- Purpose: one of four posts that hold a bare drive parallel to an adapter card. Heights are from the card's front face.
- Drive: board 1.44 to 1.70 mm thick, with a 2.7 mm hole over the post. Its edge sits in a socket slot open from 2.30 to 4.10 mm and must not be bent.
- Drive screw: M2 x 4, tightened to 0.15 N m from above, undone at each drive change.
- Card: 1.57 ±0.13 mm thick, with a 3.2 mm plated hole. The nearest card edge is 2.9 mm from the hole's centre. Nothing may project from the rear.
- The card gets one pass through a solder oven, and hand work is scarce.
- Indoor air inside a computer.
- Quantity: 40,000 a year.

Height comes first. A seat at 2.35 mm centres the thickest drive in the socket's slot, with 0.05 mm left above and below before tolerances, so seat to flange is held to ±0.02 mm.

Free-cutting brass turns cleanly from bar, and one chucking gives both faces. Tin over nickel lets the post solder in the oven with the other parts.

The neck is 3.6 mm across. After a 0.05 mm edge break, the seat leaves a ring 0.4 mm wide round the drive's hole, more than the screw's 0.35 mm of float. A 3 mm neck would leave 0.1 mm.

Below, a 4.4 mm flange rests on the card. Its ring outside the hole is 7.2 mm², so the full 0.15 N m puts about 150 / (7.2 x 1.9) = 11 MPa of shear on the solder. The 3 mm spigot is 1.4 mm long, nominally 0.04 mm less than the thinnest card. The M2 thread runs right through.

CAD program (CadQuery, mm):

```python
"""Standoff."""

import cadquery as cq

DRIVE_T = 1.57
DRIVE_T_TOL = 0.13
SEAT_HOLE_D = 3.2
SLOT_Z = 3.2
STANDOFF_H = SLOT_Z - (DRIVE_T + DRIVE_T_TOL) / 2  # the thickest drive lies in the middle of the socket's slot
NECK_D = 3.6
FLANGE_D, RIM_H, CONE_H = 4.4, 0.3, 1.3
SEAT_BREAK = 0.05
SPIGOT_D, SPIGOT_L, SPIGOT_CHAMFER = SEAT_HOLE_D - 0.2, 1.4, 0.15
DRIVE_THREAD = 2

standoff = (
    cq.Workplane("XZ")
    .polyline([
        (0, -SPIGOT_L), (SPIGOT_D / 2, -SPIGOT_L), (SPIGOT_D / 2, 0), (FLANGE_D / 2, 0), (FLANGE_D / 2, RIM_H),
        (NECK_D / 2, CONE_H), (NECK_D / 2, STANDOFF_H), (0, STANDOFF_H),
    ])
    .close()
    .revolve(360, (0, 0, 0), (0, 1, 0))
    .faces("<Z").edges().chamfer(SPIGOT_CHAMFER)
    .faces(">Z").edges().chamfer(SEAT_BREAK)
    .faces(">Z").workplane(origin=(0, 0, 0)).hole(DRIVE_THREAD)
)

result = standoff
```
